Design the strip that closes the rear of a drone's wing ahead of the elevon and holds the elevon's hinges. Left and right use 400 a year.

Distances are square to the hinge line, forward from it. The ABS skins end at 2.6 mm. Inside they are 6.1 mm apart at the hinge line and open by 0.158 mm for each millimetre forward. The elevon's nose sweeps out to 3.5 mm as it turns ±25°.

The hinge line is swept 18.6° to the span. Measured across the span from the aircraft's centreline, the elevon's cut-out starts at 495 mm, and the tip rib's face, in the line of flight, is at 948.7 mm. Four hinges stand at 530, 640, 790 and 920 mm. Their round shanks are 2.5 mm thick, point forward midway between the skins and reach 14 mm. The pushrod loads the elevon with up to 52 N. Surfaces reach 60 °C.

The strip is glued to both skins over nearly half a metre, so it has to grow with them in the sun. That settles ABS. Its section is constant and its faces are flat, so I saw it from sheet and drill it; no tool is needed.

It lies from 4.5 to 11.5 mm ahead of the hinge line. The rear face clears the elevon's nose by 1 mm and sits about 2 mm inside the skins' edge. The height tapers from 7.6 mm in front to 6.5 mm behind, which leaves 0.15 mm of glue on each skin.

Four 2.6 mm holes run right through, so the shanks are glued over the full 7 mm. The strip is about 494 mm long. It starts 15 mm inboard of the elevon's cut-out and ends 0.1 mm short of the tip rib, with both ends mitred at 18.6° to stand in the line of flight.

The part in CadQuery (millimetres):

```python
"""Hinge strip. Rear web of the wing, which takes the hinges' shanks; of the skins' material, so that it grows with them."""

import math
import cadquery as cq

TIP_Y = 955
JOINT_GAP = 0.6
WING_WALL = 0.8
SEAM, BOND = 0.1, 0.15  # half the glue line between two skins; glue line on a skin
SWEEP = 18.6  # trailing edge and hinge line
EDGE = 0.6
WEDGE = 0.075
END_RIB_T = 6
HINGE_AHEAD = 42
HINGE_YS = (530, 640, 790, 920)
HORN_Y = 665
STRIP, STRIP_Y = (4.5, 11.5), 480  # hinge strip: its faces ahead of the hinge, its inner end
TIP_IN = TIP_Y - JOINT_GAP / 2
COS_SWEEP = math.cos(math.radians(SWEEP))


def along_hinge(y):
    """Distance along the hinge line from the program's origin, which lies on that line at the elevon's horn, 665 mm from the aircraft's centreline; y is measured across the span from the centreline."""
    return (y - HORN_Y) / COS_SWEEP


def wedge(ahead, depth=0):
    """Half the wing's thickness, so far ahead of the hinge."""
    return SEAM + EDGE + WEDGE * (HINGE_AHEAD + ahead / COS_SWEEP) - depth


def strip_section():
    return [(STRIP[0], wedge(STRIP[0], WING_WALL + BOND)), (STRIP[1], wedge(STRIP[1], WING_WALL + BOND))]


STRIP_ENDS = (STRIP_Y, TIP_IN - END_RIB_T - 0.1)
HINGE_SHANK = 2.5


def bevelled_strip(half_section, ends):
    """A strip along the hinge, mitred at both ends in the line of flight."""
    span = (
        cq.Workplane("XY")
        .box(600, ends[1] - ends[0], 40)
        .rotate((0, 0, 0), (0, 0, 1), -SWEEP)
        .translate((0, along_hinge(sum(ends) / 2), 0))
    )
    return (
        cq.Workplane("XZ")
        .polyline([*half_section, *[(x, -z) for x, z in reversed(half_section)]])
        .close()
        .extrude(400, both=True)
        .intersect(span)
    )


shanks = (
    cq.Workplane("YZ")
    .pushPoints([(along_hinge(y), 0) for y in HINGE_YS])
    .circle(HINGE_SHANK / 2 + 0.05)
    .extrude(20, both=True)
)

result = bevelled_strip(strip_section(), STRIP_ENDS).cut(shanks)
```
